- Closes a spare DN40 port on an ultra-high-vacuum system until a user needs it, then comes off by hand tools and may be refitted later.
- Datum: the port's sealing face and axis.
- The port is a DN40 knife-edge flange (ISO 3669) with six tapped M6 holes on 58.7 mm, at least 10 mm deep. Its knife edge is 41.9 mm in diameter, its gasket recess 48.3 mm.
- The copper gasket is 48.15 mm in diameter and 2 mm thick, and first holds the faces 0.7 mm apart.
- M6 x 20 bolts enter from outside.
- Load: air pressure over the knife's circle, 0.101 N/mm² x 1,379 mm² = 140 N, and the bolts' sealing force.
- 1e-9 mbar on one side, air on the other; 150 °C bakes. A suspected leak must be testable with gas from outside.
- Quantity: 60 a year.

A cap for this port needs the matching knife edge and an unbroken middle. It is one piece of 304L, turned from bar, with no weld that could leak.

The disc is 70 mm in diameter and 12.7 mm thick. Air pressure does not call for that: 140 N on 11.5 mm of steel behind the recess is negligible. The bolts do, since they pull outside the knife's circle and a thin disc would dish between them. The thickness also suits the M6 x 20 bolts, which pass 12.7 mm of flange and the 0.7 mm gap and engage 6.6 mm of thread, just over one diameter.

The knife's tip lies 0.65 mm below the face, so the cap can be laid face down on a bench without blunting it. The 48.3 mm recess centres the gasket. Six 6.7 mm holes clear the bolts, and two grooves, 2 mm wide and 0.8 mm deep, lead from the recess to the rim to let test gas reach the seal.

The part in build123d (millimetres):

```python
"""CF40 blank. Its own sealing face is at z = 0 and looks along +Z, toward the port, whose face first lies at z = 0.7."""

from collections import namedtuple
from math import cos, radians, sin, tan
from build123d import *

Flange = namedtuple("Flange", "d thick n circle bolt clear recess knife gasket_bore")
CF40 = Flange(70, 12.7, 6, 58.7, 6, 6.7, 48.3, 41.9, 37)
KNIFE_DEPTH, KNIFE_SLOPE, KNIFE_LAND, KNIFE_ROOT_R, RECESS_DEPTH = 0.65, 20, 0.2, 0.5, 1.2
LEAK_GROOVE_W, LEAK_GROOVE_DEPTH, EDGE = 2, 0.8, 0.5


def outline(points, plane=Plane.XY):
    with BuildSketch(plane) as sketch:
        Polygon(*points, align=None)
    return sketch.sketch


def turned(profile, mode=Mode.ADD):
    """Revolves (radius, z) points about Z."""
    revolve(outline(profile, Plane.XZ), Axis.Z, mode=mode)


def rounds(d, start, end, at=((0, 0),), plane=Plane.XY, mode=Mode.ADD):
    """Round bosses along the plane's normal."""
    with BuildSketch(plane.offset(start)) as sketch:
        with Locations(*at):
            Circle(d / 2)
    extrude(sketch.sketch, end - start, dir=plane.z_dir, mode=mode)


def holes(d, start, end, at=((0, 0),), plane=Plane.XY):
    rounds(d, start, end, at, plane, Mode.SUBTRACT)


def pads(w, h, start, end, r=0, at=((0, 0),), plane=Plane.XY, mode=Mode.ADD):
    """Rectangular pads along the plane's normal, with corner radius r."""
    with BuildSketch(plane.offset(start)) as sketch:
        with Locations(*at):
            if not r:
                Rectangle(w, h)
            elif 2 * r < min(w, h):
                RectangleRounded(w, h, r)
            else:
                SlotOverall(max(w, h), min(w, h), rotation=90 * (h > w))
    extrude(sketch.sketch, end - start, dir=plane.z_dir, mode=mode)


def pockets(w, h, start, end, r=0, at=((0, 0),), plane=Plane.XY):
    pads(w, h, start, end, r, at, plane, Mode.SUBTRACT)


def polar(r, angle):
    return r * cos(radians(angle)), r * sin(radians(angle))


def bolt_circle(cf):
    """Bolt places; they straddle the Y axis, on which the leak-test grooves lie."""
    return [polar(cf.circle / 2, 90 + (k + 0.5) * 360 / cf.n) for k in range(cf.n)]


def flange_disc(cf, thick, bevel=(EDGE, EDGE)):
    r = cf.d / 2
    turned([(0, 0), (r - bevel[0], 0), (r, -bevel[1]), (r, EDGE - thick), (r - EDGE, -thick), (0, -thick)])


def knife_edge(cf, z=0, way=1):
    """Gasket recess, knife edge and leak-test grooves in the face at z, which looks along way."""
    wall, tip = cf.recess / 2, cf.knife / 2
    root = KNIFE_DEPTH + (wall - tip - KNIFE_LAND / 2) * tan(radians(KNIFE_SLOPE))
    depths = [(0, 0), (wall, 0), (wall, root), (tip + KNIFE_LAND / 2, KNIFE_DEPTH), (tip - KNIFE_LAND / 2, KNIFE_DEPTH), (tip - KNIFE_LAND / 2, RECESS_DEPTH), (0, RECESS_DEPTH)]
    with BuildSketch(Plane.XZ) as section:
        Polygon(*[(r, z - way * depth) for r, depth in depths], align=None)
        fillet(section.vertices().sort_by_distance((wall, z - way * root))[0], KNIFE_ROOT_R)
    revolve(section.sketch, Axis.Z, mode=Mode.SUBTRACT)
    pockets(LEAK_GROOVE_W, (cf.d - cf.recess) / 2 + 1, z - way * LEAK_GROOVE_DEPTH, z, at=[(0, s * (cf.d + cf.recess) / 4) for s in (-1, 1)])


cf = CF40

with BuildPart() as part:
    flange_disc(cf, cf.thick)
    knife_edge(cf)
    holes(cf.clear, -cf.thick, 0, bolt_circle(cf))

result = part.part
```
